A robot's upper arm has an open side in which its leads run, and this part closes it against fingers and objects over 1 mm (IP40, indoors). Take the shoulder axis as datum, x toward the elbow axis at 260, z toward the arm's back, y outward from the arm's middle plane. The arm offers a flat rim at y 82. Its outline has corners of radius 8 round (96, −23) and (96, 59), a radius of 47 round the elbow, a back arc of 380 about (125, −312) and a hollow front arc of 180 about (172, −211). M3 threads lie at (96, −23), (222, −31), (222, 49) and (96, 59). A lead clamp 26 mm wide at (195, 9) reaches y 95. The part carries no load but a knock or a leaning hand, comes off for service, and is needed 300 times a year.

A light shell with screw wells points to moulded ABS. Thermoforming would give the skin but not the wells, and the shape opens one way, so a simple two-plate mould without slides is enough.

The wall is 2.4 mm. Four shallow facets fall at 0.18 from a ridge 24 mm above the rim. They stiffen the face without ribs, and the inside of the ridge, at y 103.6, passes well over the lead clamp. Inside, the facets meet in 3 mm radii.

Each screw sinks into a well whose 9.6 mm boss runs into the side wall by a web. Under the head the plastic is 4 mm thick, and the hole is opened to about 4.5 mm for a metal sleeve, so that the screw doesn't squeeze the ABS. The price is thick plastic beside the wells, where slight sink marks may show.

The part in build123d (millimetres):

```python
"""Left arm cover. Outward is -y here: the rim lies at y -82 and the ridge at y -106. x and z are the brief's."""

import math
from collections import namedtuple
from build123d import *

Roof = namedtuple("Roof", "start end slope")
ORIGIN = [(0, 0)]


def polar(radius, angle, centre=(0, 0)):
    return (centre[0] + radius * math.cos(math.radians(angle)), centre[1] + radius * math.sin(math.radians(angle)))


ELBOW = (260, 0)  # the elbow axis, (x, z)
RIBBED = 0.08
ARM_OUTLINE = [(0, 0, 53), (110, -211, -180), (172, -211, -180), (*ELBOW, 47), (125, -312, 380)]
PRONG_OUTER = 82
PRONG_START = 88
ARM_COVER_OUTLINE = [(PRONG_START + 8, -23, 8), *ARM_OUTLINE[2:], (PRONG_START + 8, 59, 8)]
ARM_COVER_LEVELS, ARM_COVER_ROOF = [(PRONG_OUTER, 0), (88, 0.4), (92, 2), (106, 16)], Roof((138, 23), (255, 0), 0.18)
ARM_COVER_SCREWS = [(96, -23), (222, -31), (222, 49), (96, 59)]
ARM_COVER_WEBS = (225, 255, 80, 135)
COVER_WALL, COVER_BOSS, COVER_GRIP = 2.4, 9.6, 4
CREASE_FILLET, BOSS_FILLET, WEB_FLARE = 3, COVER_WALL / 2, 2  # inside the roofed covers
COVER_SLEEVE = (3.2, 4.5)
WAYS = {"+X": (1, 0, 0), "-X": (-1, 0, 0), "+Y": (0, 1, 0), "-Y": (0, -1, 0), "+Z": (0, 0, 1), "-Z": (0, 0, -1)}
LESS = Mode.SUBTRACT


def spot(axis, level, at=(0, 0)):
    return {"X": (level, *at), "Y": (at[0], level, at[1]), "Z": (*at, level)}[axis[-1]]


def across(axis, level):
    return {"X": Plane.YZ.offset(level), "Y": Plane.XZ.offset(-level), "Z": Plane.XY.offset(level)}[axis[-1]]


def facing(up, level, at=(0, 0), turn=0):
    """A place whose z points toward `up`, and whose x lies `turn` degrees round from the first axis across."""
    return Plane(spot(up, level, at), spot(up, 0, polar(1, turn)), WAYS[up]).location


def cylinder(axis, d, start, end, at=(0, 0), end_d=None):
    plane = Plane(facing(("+" if end > start else "-") + axis[-1], start, at, 17))
    return Solid.make_cone(d / 2, end_d / 2, abs(end - start), plane) if end_d else Solid.make_cylinder(d / 2, abs(end - start), plane)


def boss(axis, d, start, end, at=ORIGIN, end_d=None, mode=Mode.ADD):
    add([cylinder(axis, d, start, end, p, end_d) for p in at], mode=mode)


def bore(axis, d, start, end, at=ORIGIN, end_d=None):
    boss(axis, d, start, end, at, end_d, LESS)


def wrap(circles, inset=0):
    """The arcs (start, middle, end, centre, radius) of an outline that runs anticlockwise round circles, joined by their tangents."""
    ways = [math.atan2(b[1] - a[1], b[0] - a[0]) + math.asin((a[2] - b[2]) / math.dist(a[:2], b[:2])) for a, b in zip(circles, circles[1:] + circles[:1])]
    arcs = []
    for k, (u, v, r) in enumerate(circles):
        sweep = (ways[k] - ways[k - 1]) % math.tau - math.tau * (r < 0)
        turns = [ways[k - 1] + sweep * share for share in (0, 0.5, 1)]
        radius = max(r - inset, min(r, 1)) if r > 0 else r - inset
        back = (radius - r + inset) / math.cos(sweep / 2) if radius != r - inset else 0
        centre = (u - back * math.sin(turns[1]), v + back * math.cos(turns[1]))
        arcs.append((*((centre[0] + radius * math.sin(t), centre[1] - radius * math.cos(t)) for t in turns), centre, radius))
    return arcs


def contour(circles, inset=0):
    arcs, edges = wrap(circles, inset), []
    for arc, following in zip(arcs, arcs[1:] + arcs[:1]):
        edges += [Edge.make_three_point_arc(*arc[:3]), Edge.make_line(arc[2], following[0])]
    return Wire(edges)


def mound(axis, circles, levels, side=1):
    """The outline lofted through (level, inset) pairs."""
    return Solid.make_loft([across(axis, side * level) * contour(circles, inset) for level, inset in levels], ruled=True)


def screw_wells(axis, side, foot, seat, at):
    bore(axis, COVER_SLEEVE[1] - RIBBED, side * foot, side * seat, at, COVER_SLEEVE[1])
    bore(axis, 6.2, side * seat, side * (seat + 30), at, 7.4)


def hipped(roof, rim, top, side):
    (x0, z0), (x1, z1), slope = roof
    height, length = top - rim + 1, math.hypot(x1 - x0, z1 - z0)
    run = height / slope
    wedge = Pos(-run, top - height, -run) * Solid.make_wedge(length + 2 * run, height, 2 * run, run, run, run + length, run)
    return Pos(x0, 0, z0) * Rot(0, -math.degrees(math.atan2(z1 - z0, x1 - x0)), 0) * Rot(90 - 90 * side, 0, 0) * wedge


def cover_skin(outline, levels, screws, side, roof=None, grip=COVER_GRIP):
    (rim, _), (top, crown) = levels[0], levels[-1]
    with BuildPart() as skin:
        add(mound("Y", outline, [*levels[:-1], (top + bool(roof), crown)], side))
        if roof:
            add(hipped(roof, rim, top, side), mode=Mode.INTERSECT)
        screw_wells("Y", side, rim, rim + grip, screws)
    return skin.part


def creases(room, rim):
    """The edges beyond a cover's rim at which two faces meet at an angle."""
    normals = {}
    for face in room.faces():
        for edge in face.edges():
            normals.setdefault(edge, []).append(face.normal_at(edge @ 0.5))
    return [edge for edge, pair in normals.items() if pair[0].get_angle(pair[-1]) > 5 and abs(edge.center().Y) > rim + 0.1]


def cover_room(outline, levels, screws, side, roof=None, webs=(), dents=()):
    (rim, edge), (top, crown) = levels[0], levels[-1]
    inner = [(rim, edge + COVER_WALL), (levels[1][0] - 1, levels[1][1] + COVER_WALL), (levels[2][0] - 1.8, levels[2][1] + 1.8), (top - COVER_WALL + bool(roof), crown + 0.8)]
    with BuildPart() as room:
        add(mound("Y", outline, inner, side))
        if roof:
            add(hipped(roof, rim, top - COVER_WALL, side), mode=Mode.INTERSECT)
            fillet(creases(room.part, rim), CREASE_FILLET)
            bosses = [[(*at, COVER_BOSS / 2), (*polar(COVER_BOSS, bearing, at), COVER_BOSS / 2 + WEB_FLARE)] for at, bearing in zip(screws, webs)]
            for feature in [*(mound("Y", circles, [(rim, 0), (rim + 30, -0.6)], side) for circles in bosses), *dents]:
                add(feature, mode=LESS)
                fillet([e for e in room.edges(Select.NEW) if abs(e.center().Y) > rim + 0.1], BOSS_FILLET)
        else:
            bore("Y", COVER_BOSS, side * rim, side * (rim + 30), screws, COVER_BOSS + 1.2)
    return room.part


def arm_cover(side):
    shape = (ARM_COVER_OUTLINE, ARM_COVER_LEVELS, ARM_COVER_SCREWS, side, ARM_COVER_ROOF)
    return cover_skin(*shape), cover_room(*shape, ARM_COVER_WEBS)


def shell(skin, room):
    with BuildPart() as cover:
        add(skin)
        add(room, mode=LESS)
    return cover.part


result = shell(*arm_cover(-1))
```
